- Swinging arm that carries one corner castor of a trolley carrier and passes part of its load to a link.
- Datum: pivot axis; x toward the castor, z up.
- Pivot: a welded-in boss with a 32 mm spigot.
- Link pin, ground to 19.96 mm, at x = -265, z = +11. Nothing else may be needed to keep it in.
- Castor: upright axis at x = 205, 66 inside the arm's inner face. It bolts under a 15 mm plate, 90 long, welded to that face with its underside at z = +81. Its 125 mm wheel trails by 38 and swivels all round.
- Swing: tail 4.8° down, 5.1° up. Base plate at z = -36, roof at z = +118.
- Load: 1.2 kN at the castor, 0.9 kN at the link.
- Wet floors. 120 a year.

The arm lies flat in one plane, so a single laser-cut plate does it. I take 20 mm stainless 304, which welds to boss and castor plate and gives the link pin a 20 mm seat.

At the pivot the castor's moment is largest with its wheel trailed outward: 1.2 kN × (205 + 38) mm = 292 N m. The arm is 52 mm high there, less the 32.2 mm hole, which gives 42 MPa.

With the wheel trailed inward, the load stands 66 + 38 + 10 = 114 mm from the middle of the plate and twists the arm with 137 N m. The neck is 38 mm across and rises at about 40°, so it takes 88 N m of this as flatwise bending, 35 MPa, and 105 N m as torsion, 28 MPa of shear. Together that is 60 MPa, against a yield of 210 MPa.

The rest of the outline is clearance. The neck climbs steeply before the castor, so that the wheel can swing through beneath. The end stops at z = +96, level with the castor plate, and stays 1.5 mm under the roof at full swing. The tail's lower edge rises toward the link. Left level, it would strike the base plate.

Only the link's hole needs accuracy. It is drilled and reamed to 19.9 in a jig, which makes the press fit that holds the pin.

The part in CadQuery (millimetres):

```python
"""Idler rocker. Drawn with y up and the pivot's axis at x = 400, y = 74; the plate's thickness runs along z."""

import math
import cadquery as cq

CASTOR_X = 605
RUN = 0.04
IDLER_X = 400
PIVOT_Z = 74
PIVOT_D = 20
LINK_X = 135
LINK_Z = (85, 135)
LINK_R = 18
PIN_D = PIVOT_D - RUN  # f7, for the bushes of pivots and links
LINK_PIN_SEAT = PIN_D - 0.06  # H7: this press fit alone keeps the pin in
LUG_R = 22
ROCKER_T, ROCKER_R, ROCKER_Z = 20, 8, (48, 100)
HEEL_X, NECK = 465, [(515, 62), (515, 90), (550, 125)]  # the neck rises round the castor's sweep
NECK_X = (460, 545)
IDLER_TOP = 170
CASTOR_SEAT = (90, 15)
ROCKER_END = CASTOR_X + CASTOR_SEAT[0] / 2
ROCKER_BOSS, ROCKER_SPIGOT, WELD_GAP = (36, 84), 32, 0.2
HEEL = (HEEL_X, ROCKER_Z[0])


def rocker_outline(pivot_x, top, tail, sharp):
    """From its tail, under the pivot, over the castor and back. All corners are rounded but those listed in sharp."""
    corners = [*tail, HEEL, *NECK, (ROCKER_END, NECK[-1][1]), (ROCKER_END, top), (NECK_X[1], top), (NECK_X[0], ROCKER_Z[1])]
    return (
        cq.Sketch()
        .polygon([*corners, corners[0]])
        .vertices()
        .filter(lambda v: all(math.dist(v.toTuple()[:2], p) > 1 for p in sharp))
        .fillet(ROCKER_R)
        .reset()
        .push([(pivot_x, PIVOT_Z)])
        .circle((ROCKER_SPIGOT + WELD_GAP) / 2, mode="s")
        .reset()
    )


waist, end = IDLER_X - ROCKER_BOSS[0], LINK_X - LUG_R
tail = [(waist, ROCKER_Z[1]), (end, LINK_Z[0] + LINK_R), (end, LINK_Z[0] - LINK_R), (waist, ROCKER_Z[0])]
rocker = (
    cq.Workplane("XY")
    .placeSketch(rocker_outline(IDLER_X, IDLER_TOP, tail, [(ROCKER_END, IDLER_TOP)]))
    .extrude(ROCKER_T)
    .faces(">Z")
    .workplane(origin=(0, 0, 0))
    .pushPoints([(LINK_X, LINK_Z[0])])
    .hole(LINK_PIN_SEAT)
)

result = rocker
```
